When a network card slides into its server bay, the faceplate's top flange must make electrical contact along its width with the bay's roof. The flange is 0.8 mm thick, 67 mm wide and flat, and goes into the bay rear edge first. The roof stands 0.2 to 0.6 mm above it. Seven windows pierce the flange, each 4.77 mm wide, at a pitch of 9.54 about the middle; they lie 5.6 to 8.4 mm ahead of the rear edge. Below the flange 0.7 mm is free, and behind its edge 1.5 mm. The contact must not snag when the card is drawn out, and must recover after the smallest gap. One for each card makes 100,000 a year.

The contact must still touch at a gap of 0.6 and survive 0.2, so it stands 0.8 proud and closes by about 0.6. I use 0.05 mm stainless spring strip, 301, formed in a progressive die with inside radii of 0.2.

The strip clips round the flange's rear edge. Its lower leg is spot-welded to the inner face. The rear bend stands 0.8 behind the edge and clear of the corner, so the whole loop flexes and not just the upper leg.

Slits of 0.45 make 13 fingers at a pitch of 4.77, 61.6 mm wide in all. They stop in the lower leg and leave a continuous band 2.3 mm wide that holds the fingers together.

From the rear, a slope of about 17 degrees leads the card in. It starts 0.12 above the flange, so the roof's edge meets it even at a gap of 0.2. With the rear bend 0.2 higher the slope would be gentler, about 13 degrees, but would start only at 0.31. At a gap of 0.2 the roof's edge would then meet the round of the bend instead, at about 59 degrees, and could crush the fingers. Every second finger is longer and dips 0.6 into a window, so its tip cannot catch on the way out. The six between them end just above the flange.

CAD program (FreeCAD, mm):

```python
"""Top shield spring. x runs to the rear, and the flange's rear edge is at x = 10.2; z counts up from the flange's upper face."""

import FreeCAD as App
import Part
from FreeCAD import Vector

PLATE_T = 0.8
BACK = 10.2
THIN_T = 0.05
SEGMENT = 4.77
SLIT = 0.45
TOP_SEGMENTS = 13
SHORT_TIP = 4.8
SLIT_END = 9.3
LOOP_X, LOOP_Z = 11, 0.05  # the clip's rear bend stands clear of the flange's corner, so that the whole loop gives, and low, so that the lowest roof meets the slope
CLIP = [(7, -PLATE_T - THIN_T / 2), (LOOP_X, -PLATE_T - THIN_T / 2), (LOOP_X, LOOP_Z), (8.6, 0.8), (4.3, 0), (3.9, -0.6)]


def left(a, b):
    """The unit normal on the left of the line from a to b."""
    d = (b - a).normalize()
    return Vector(-d.z, 0, d.x)


def section(line, t, r):
    """The section of a bent sheet, from its middle line, thickness and inside radius."""
    points = [Vector(x, 0, z) for x, z in line]
    last = points[0] - left(points[0], points[1]) * (t / 2)
    edges = []
    # up the left side of the line, then back down the other side
    for path in (points, points[::-1]):
        p = path[0] + left(path[0], path[1]) * (t / 2)
        edges.append(Part.LineSegment(last, p).toShape())
        last = p
        for a, b, c in zip(path, path[1:], path[2:]):
            n1, n2 = left(a, b), left(b, c)
            turn = 1 if n1.cross(n2).y < 0 else -1
            centre = b + (n1 + n2) * (turn * (r + t / 2) / (1 + n1.dot(n2)))
            reach = -turn * (r + t / 2) + t / 2
            p = centre + n1 * reach
            middle = centre + (n1 + n2).normalize() * reach
            end = centre + n2 * reach
            edges.append(Part.LineSegment(last, p).toShape())
            edges.append(Part.Arc(p, middle, end).toShape())
            last = end
        p = path[-1] + left(path[-2], path[-1]) * (t / 2)
        edges.append(Part.LineSegment(last, p).toShape())
        last = p
    return Part.Face(Part.Wire(edges))


def blocks(x, ys, width, z):
    """Boxes between two values on x and z, centred on each of the ys."""
    return [
        Part.makeBox(x[1] - x[0], width, z[1] - z[0], Vector(x[0], y - width / 2, z[0]))
        for y in ys
    ]


def row(count, pitch):
    return [(k - (count - 1) / 2) * pitch for k in range(count)]


segments = TOP_SEGMENTS
slits = row(segments - 1, SEGMENT)
length = segments * SEGMENT - SLIT

clip = section(CLIP, THIN_T, 4 * THIN_T).extrude(Vector(0, length, 0))
clip.translate(Vector(0, -length / 2, 0))

result = (
    clip
    .cut(blocks((0, SLIT_END), slits, SLIT, (-0.72, 2)))
    .cut(blocks((SLIT_END, BACK + 1), slits, SLIT, (-1, 2)))
    .cut(blocks((0, SHORT_TIP), row(segments, SEGMENT)[1::2], SEGMENT, (-1, 2)))
    .removeSplitter()
)
Part.show(result)
```
